A rack and pinion raises our wafer table, and a friction brake on the pinion shaft must hold it where the operator lets go. This sleeve is the shaft's outer bearing and the fixed part of the brake.

Measure from the side face of the aluminium column. It has a 13 mm H7 bore, wide enough for the pinion to go in first. The stainless shaft is 5.96 mm across, to run in a 6 mm H7 bore. A collar on it, 12.6 mm across, ends 13 mm inside the face. Two nylon washers, 6.4 x 12 x 1.6 mm, grip the sleeve: one between it and the collar, the other with its inner side 3.5 mm outside the face. A spring in the knob squeezes the whole stack with 60 N.

The laden table turns the shaft with 0.054 N m; the brake should hold about 0.10 N m. The teeth load the shaft with about 20 N. The sleeve must not turn or work loose. Clean room, 200 a year.

Both ends of the sleeve are brake faces. Each washer rubs at a mean radius of 4.6 mm, so with an assumed friction of 0.18 the brake holds 2 x 60 N x 0.18 x 4.6 mm = 0.10 N m; this is still to be tested.

The inner end lies 11.4 mm inside the column, one washer's thickness from the collar. Its edge has only a 0.5 mm chamfer, which leaves a flat 12.04 mm across, just enough for the whole washer. Outside, a flange 18 mm across and 3.5 mm thick carries the other washer and stops the sleeve against the column.

The seat is turned to 13.04 mm. Pressed into the 13 mm bore, it resists the brake's torque without a screw.

Phosphor bronze runs well on the stainless shaft, where stainless steel might seize. The 6 mm bore runs the full 14.9 mm, so 20 N gives 0.2 MPa. Seat, shoulder and bore are turned in one chucking, so that the shaft runs true to the column. The sleeve stays bare: nickel plating would cover the bronze that the shaft runs on, and a layer of only 0.005 mm would make the seat 0.01 mm larger.

CAD program (CadQuery, mm):

```python
"""Pinion sleeve. Phosphor bronze, left bare: no plating in the bore or on the seat."""

import cadquery as cq

PRESS = 0.02
CHAMFER = 0.5
LEAD_IN = 0.3
TABLE_W = 60
PINION_SHAFT = 6
PINION_BORE = 13
COLLAR_X = (15, 17)
SLEEVE_D, SLEEVE_T = 18, 3.5
SLEEVE_SEAT = PINION_BORE + 2 * PRESS  # u6 in H7
FRICTION_WASHER = (6.4, 12, 1.6)
SLEEVE_L = TABLE_W / 2 - COLLAR_X[1] - FRICTION_WASHER[2]

sleeve = (
    cq.Workplane("XY")
    .circle(SLEEVE_SEAT / 2)
    .extrude(-SLEEVE_L)
    .union(cq.Workplane("XY").circle(SLEEVE_D / 2).extrude(SLEEVE_T))
    .faces("<Z or >Z")
    .edges()
    .chamfer(CHAMFER)
)

# H7 hole with a lead-in.
sleeve = (
    sleeve.faces(">Z")
    .workplane()
    .hole(PINION_SHAFT)
    .faces("<Z")
    .edges(cq.selectors.RadiusNthSelector(0))
    .chamfer(LEAD_IN)
)

result = sleeve
```
